A bracket hangs a swivel castor under the deck of a 130 kg sweeper. Take y rearward from the machine's front and z from the floor. The castor's top plate, 100 × 85 mm, meets the bracket at z 125 with its swivel axis at y 392 on the centreline; its four M8 holes lie 80 apart across and 60 along. The deck's underside is at z 249; it is 5 mm thick, with slots for the bracket at x 70 to 76 on both sides, centred at y 420. The castor carries about 700 N at rest and several times that over joints. Its wheel touches the floor 26 mm from the swivel axis, in any direction. Above the castor plate a cross bar swings: it reaches back to y 377, and down to z 138 at its front edge, y 336; over the front castor bolts it stays above z 144. The shop needs 300 a year.

The load has to pass round a moving bar, so I bend a U with its legs behind it. The legs start at y 382, 5 mm behind the bar's rearmost position. The base runs forward between them as a flat tongue to y 347, under the bar, and takes the front pair of castor bolts.

The material is 6 mm S235. Across the legs, 700 N × 146 mm / 4 = 26 N m acts on a section 105 mm long: 630 mm³, or 41 MPa. Three times the load stays near 120 MPa. When the castor turns forward its contact lies 16 mm ahead of the legs, which bends the tongue by only 17 MPa.

A 30 mm tab on each leg enters the deck and locates the bracket for welding. The castor's holes are 9 mm, for M8 bolts. These are 20 long and go in from below through the castor's 3 mm plate, so they end at z 142, at least 2 mm under the bar; bolts of 25 would hit it. The bracket is coated with the frame.

The part in OpenSCAD (millimetres):

```openscad
// Castor bracket.

$fn = 96;

eps = 0.01;

clear_8 = 9;  // clearance hole for M8
tab_w = 30;

castor_y = 392;  // as far forward as the side brushes allow
deck_z = 254;
deck_t = 5;
deck_under = deck_z - deck_t;
castor_high = 125;
castor_bracket_t = 6;
tunnel_y = 462;
castor_leg_x = 76;
castor_tab = 420;

// A U, filled in, with its lower corners rounded by r
module trough(x, low, high, r) {
    hull() {
        for (side = [-1, 1])
            translate([side * (x - r), low + r])
                circle(r);
        translate([-x, high - 1])
            square([2 * x, 1]);
    }
}

// The section of the bent sheet, in (x, z), with an inside radius of one thickness
module bent_section() {
    t = castor_bracket_t;
    difference() {
        trough(castor_leg_x, castor_high, deck_z, 2 * t);
        trough(castor_leg_x - t, castor_high + t, deck_z + eps, t);
    }
}

// The legs from the side, in (y, z), with a tab up into the deck
module side_outline() {
    translate([castor_y - 10, castor_high])
        square([tunnel_y - castor_y + 10, deck_under - castor_high]);
    translate([castor_tab - tab_w / 2, castor_high])
        square([tab_w, deck_z - castor_high]);
}

module bent_sheet() {
    intersection() {
        translate([0, tunnel_y - 10, 0])
            rotate([90, 0, 0])
                linear_extrude(tunnel_y - castor_y)
                    bent_section();
        translate([-castor_leg_x - 1, 0, 0])
            rotate([90, 0, 90])
                linear_extrude(2 * castor_leg_x + 2)
                    side_outline();
    }
}

module castor_plate() {
    translate([0, 0, castor_high])
        linear_extrude(castor_bracket_t)
            offset(r = 8) offset(delta = -8)
                translate([-56, castor_y - 45])
                    square([112, 55]);
}

module castor_bolts() {
    for (x = [-40, 40], y = [-30, 30])
        translate([x, castor_y + y, castor_high - 3])
            cylinder(d = clear_8, h = 10);
}

difference() {
    union() {
        bent_sheet();
        castor_plate();
    }
    castor_bolts();
}
```
